In a hand-operated sheet metal shrinker a 25 mm wide steel lever rocks through 9° on this pivot, centred between two iron cheeks whose inner faces are 27 mm apart and outer faces 42 mm apart, all bored 12 mm. A hard pull on the handle loads the lever's bore with 29 kN, square to the axis. The pivot has to stay in place sideways, come out for service and run with oil only, and 3,000 are needed a year.

Bending decides the steel. With the load spread evenly, each half carries 14.5 kN at 11 mm, which gives 14,500 × 11 / 168 mm³ = 950 MPa. That is above what tempered 42CrMo4 offers, so the pin is hardened and then ground centreless.

It is ground to 11.96 mm, which leaves 0.04 mm of play in the 12 mm bores. Taking the play off the pin lets the bores be finished to a standard size.

A circlip at each end holds it and comes off with pliers. The grooves are standard for a 12 mm shaft, 11.5 mm across and 1.1 mm wide, and start 0.15 mm outside the cheeks. With a length of 50 mm, 2.75 mm of pin remains beyond each groove. Both ends are chamfered 0.5 mm to enter the bores.

The part in CadQuery (millimetres):

```python
"""Front pin."""

import cadquery as cq

WIDTH = 42
FRONT_D = 12
REAR_D = 10
PIN_LENGTH, PIN_PLAY, PIN_CHAMFER = 50, 0.04, 0.5
GROOVE_D, GROOVE_W, GROOVE_Z = {FRONT_D: 11.5, REAR_D: 9.6}, 1.1, WIDTH / 2 + 0.15
d = FRONT_D

groove = (
    cq.Workplane("XY")
    .workplane(offset=GROOVE_Z)
    .circle(d)
    .circle(GROOVE_D[d] / 2)
    .extrude(GROOVE_W)
)

shaft = (
    cq.Workplane("XY")
    .circle((d - PIN_PLAY) / 2)
    .extrude(PIN_LENGTH / 2, both=True)
    .faces("<Z or >Z")
    .edges()
    .chamfer(PIN_CHAMFER)
    .cut(groove)
    .cut(groove.mirror("XY"))
)

result = shaft
```
